When a vacuum gauge is plugged into our sputter coater, a hand nut squeezes an O-ring onto the gauge's 12.7 mm tube, and a loose ring between the two must pass on the thrust without the twist. The O-ring, 12.5 x 2.5, lies at the bottom of a seat 19 mm wide and 5 mm deep in the port's end and has to be pressed to 1.9 mm; the nut's flat shoulder comes down over the port and must never land on the port's face first. The tube is pushed in from the nut's side, and 200 rings a year are wanted.

If the nut rubbed on the O-ring itself, it would drag the rubber round with it. This ring takes the rubbing on its outer face and only slides inwards.

Its length follows from the seat. With the O-ring at 1.9 mm, 5 − 1.9 = 3.1 mm of seat is left, so a ring shorter than that would let the nut land on the port. At 5 mm long it still stands 1.9 mm proud when the seal is tight.

The outside is 18.9 mm, which slides in the 19 mm seat with 0.05 mm all round. The 13 mm bore leaves 0.15 mm round the tube. Both gaps are too narrow for the rubber to creep into under one atmosphere. The bore is chamfered only at the nut's end, where the tube enters; the end towards the O-ring stays square. I turn it from 304 bar, since it isn't welded and needs no low-carbon grade.

The model, in OpenSCAD:

```openscad
// Gauge gland ring.

$fn = 96;

GAUGE_SEAL_D = 19;
GAUGE_BORE = 13;
GLAND_RING_L = 5;
EDGE = 0.5;
eps = 0.01;

module drum(d, z0, z1) {
    translate([0, 0, z0])
        cylinder(d = d, h = z1 - z0);
}

difference() {
    drum(GAUGE_SEAL_D - 0.1, 0, GLAND_RING_L);
    drum(GAUGE_BORE, -eps, GLAND_RING_L + eps);

    // chamfer at the top of the bore
    translate([0, 0, GLAND_RING_L - EDGE])
        cylinder(r1 = GAUGE_BORE / 2, r2 = GAUGE_BORE / 2 + EDGE + eps, h = EDGE + eps);
}
```
